The raised middle of a robot's hull is a box under a steel deck that carries the arm. Each open end of the box needs a wall that also holds the deck's edge down. Heights are from the ground, widths from the middle plane.

- Hull sides: inner faces at ±105, 12 mm thick, their tops at 328 beyond the box.
- Deck: underside at 380, edges at ±165. Two M6 screws come down through it at ±45 and reach 13 mm below it.
- Each side sends in one M5 screw at height 319, which reaches 13 mm past its inner face.
- All these screws lie 6 mm out from the box's end. A lid starts 13 mm out.
- An aluminium bar, 16 × 12 × 210, is welded on the outer face, with its top at 328, to carry the lid's seal.
- Load: about 1.5 kN upward on each deck screw. Rain. 60 a year.

The threads decide the thickness here, not the load. Over the 60 mm from a deck screw to the hull's side, 1.5 kN bends the wall with 90 N m. A plate 12 mm thick and 67 high sees only 10 MPa. But M6 screws enter its top edge, and 12 mm leaves 3 mm of metal on each side of them. It also leaves 1 mm to the lid.

The bar to be welded on is aluminium, so the plate is 6061-T6, laser-cut to outline. Its lower part is 209.4 mm wide and drops 15 mm between the hull's sides, where the M5 screws catch its ends. That leaves 0.3 mm a side. At the full 210 mm it would have no play there, and paint and cutting tolerance would jam it. The bar needs the same play, so its designer is asked to cut it to 209.4 mm too. Above 328 it steps out to 330 mm, rests on the sides' tops and closes the box to the deck's full width. Bare metal joints let rain in, so the wall is bedded in sealant against the sides and the deck. The gaps at the bar's ends are filled too, as rain reaches them through the 1 mm slot beside the lid. The M6 threads are 15 mm deep and the M5 threads 14.7 mm, so that the screws don't bottom. The edges are broken before tapping.

The part in CadQuery (millimetres):

```python
"""Cross member. x runs outward from the hull's middle, and the box's end lies at x = 175; z runs up from the ground."""

import math
import cadquery as cq

SIDES = (-1, 1)  # right, left
PITCH = {5: 0.8, 6: 1}

HULL_IN, SIDE_T = 105, 12
MEMBER_HALF = HULL_IN - 0.3  # the lower part drops in between the painted sides
FRAME_T = 12
BAY_Z = 328
BOX_X = 175
DECK_Z = 380
DECK_T = 12
DECK_Y = 165
# screws: diameter, length, places
DECK_SCREWS = (6, 25, [(BOX_X + FRAME_T / 2, i * 45) for i in SIDES])
MEMBER_SCREWS = (5, 25, [(BOX_X + FRAME_T / 2, BAY_Z - 9)])


def tap(plane, origin, screws, grip):
    """Blind tapped holes that begin grip under the heads."""
    d, length, places = screws
    pitch = PITCH[d]
    depth = math.ceil(length - grip + 1.5 * pitch)
    thread = cq.Workplane(plane, origin=origin).pushPoints(places).circle(d / 2).extrude(-depth)
    core = cq.Workplane(plane, origin=origin).pushPoints(places).circle((d - pitch) / 2).extrude(-(depth + 2 * pitch))
    return thread.union(core)


def make_cross_member():
    half = [(MEMBER_HALF, BAY_Z - 15), (MEMBER_HALF, BAY_Z), (DECK_Y, BAY_Z), (DECK_Y, DECK_Z)]
    # bedded in sealant against sides and deck, which isn't drawn
    member = (
        cq.Workplane("YZ", origin=(BOX_X, 0, 0))
        .polyline(half + [(-y, z) for y, z in half[::-1]])
        .close()
        .extrude(FRAME_T)
        .edges("|X")
        .edges("<Y or >Y")
        .edges("<Z")
        .fillet(6)
    )
    deck_holes = tap("XY", (0, 0, DECK_Z), DECK_SCREWS, DECK_T)
    side_holes = tap("XZ", (0, -HULL_IN, 0), MEMBER_SCREWS, SIDE_T)
    return member.cut(deck_holes).cut(side_holes).cut(side_holes.mirror("XZ"))


result = make_cross_member()
```
